A battery-powered robot needs something to hold its main switch and its fuse box upright behind a service door, where a fitter can reach both from the front. It stands on a flat steel deck with two M5 threads 54 mm apart, 15 mm behind the front face; another deck lies 122 mm above. The switch has a 22 mm neck, and a body 36 mm across that reaches 30 mm behind the front face. The fuse box shows a face of 40 by 24 mm. Each has a flange of 62 by 16 mm that lies behind the panel, with two M4 inserts 52 mm apart. Pressing in a fuse may push with 50 N. The place is dry, and 200 are needed a year.

Two panel-mounted units and a flat deck call for a plain angle. I cut it from 2 mm S235 sheet by laser, with every hole in the same cut, and bend it once. Zinc plating is enough in a dry base.

The upright is 66 mm wide, just over the 62 mm flanges, and 90 mm high. The switch sits at 26 mm and the fuse box at 70 mm, so the switch's body clears the foot's screw heads and the fuses stay above the knob. Openings are 22.5 mm round and 40.5 by 24.5 mm.

The foot runs backward for 24 mm under the switch. Its screws stand 27 mm from the middle, outside the 18 mm radius of the switch body, so a driver reaches them from above with both units fitted.

A 50 N push on the fuses bends the sheet most across the switch's holes, where 34.5 mm of width remains: 50 × 44 / 23 = 96 MPa, well below yield at 235 MPa.

The part in FreeCAD (millimetres):

```python
"""Fuse panel."""

import FreeCAD as App
import Part
from FreeCAD import Vector

TOP_Z = 732
SIGNS = [(1, 1), (1, -1), (-1, 1), (-1, -1)]
CLEAR = {3: 3.4, 4: 4.5, 5: 5.5, 6: 6.6}  # clearance holes, ISO 273 medium
SHEET_T, SHEET_R = 2, 2  # the panel's sheet thickness and its inside bend radius
FUSE_PANEL = (66, 24, 90)
FUSE_PANEL_HOLES = [(27, -15), (-27, -15)]
PANEL_EARS = 52
MAIN_SWITCH_Z = 26
MAIN_SWITCH_HOLE = 22.5
FUSE_BOX = (40, 24, 8)
FUSE_BOX_Z = 70


def grid(dx, dy, at=(0, 0)):
    """The corners of a rectangle about a point; two points if it has no height."""
    return [(at[0] + i * dx / 2, at[1] + j * dy / 2) for i, j in SIGNS if dy or j > 0]


SWITCH_SCREWS = [p for z in (MAIN_SWITCH_Z, FUSE_BOX_Z) for p in grid(PANEL_EARS, 0, (0, z))]


def drill(points, d):
    """Through holes along z in the part that is being built."""
    height = 2 * TOP_Z + 20
    return [Part.makeCylinder(d / 2, height, Vector(x, y, -height / 2)) for x, y in points]


def bend(shape, y, z, radius):
    """Round the edge along x that runs through (y, z)."""
    edges = [
        e for e in shape.Edges
        if abs(e.Length - FUSE_PANEL[0]) < 1e-4
        and e.CenterOfMass.distanceToPoint(Vector(0, y, z)) < 1e-4
    ]
    return shape.makeFillet(radius, edges)


width, depth, height = FUSE_PANEL
profile = [
    (-depth, 0),
    (0, 0),
    (0, height),
    (-SHEET_T, height),
    (-SHEET_T, SHEET_T),
    (-depth, SHEET_T),
]
points = [Vector(-width / 2, y, z) for y, z in profile]
panel = Part.Face(Part.makePolygon(points + points[:1])).extrude(Vector(width, 0, 0))
panel = bend(panel, 0, 0, SHEET_R + SHEET_T)
panel = bend(panel, -SHEET_T, SHEET_T, SHEET_R)

# top corners
corners = [
    e for e in panel.Edges
    if abs(e.CenterOfMass.z - height) < 1e-4 and abs(e.Length - SHEET_T) < 1e-4
]
panel = panel.makeFillet(5, corners)

cuts = drill(FUSE_PANEL_HOLES, CLEAR[5])
cuts.append(
    Part.makeCylinder(MAIN_SWITCH_HOLE / 2, SHEET_T, Vector(0, 0, MAIN_SWITCH_Z), Vector(0, -1, 0))
)
box_x, box_z = FUSE_BOX[0] + 0.5, FUSE_BOX[1] + 0.5
cuts.append(
    Part.makeBox(box_x, SHEET_T, box_z, Vector(-box_x / 2, -SHEET_T, FUSE_BOX_Z - box_z / 2))
)
for x, z in SWITCH_SCREWS:
    cuts.append(Part.makeCylinder(CLEAR[4] / 2, SHEET_T, Vector(x, 0, z), Vector(0, -1, 0)))

result = panel.cut(cuts)
Part.show(result)
```
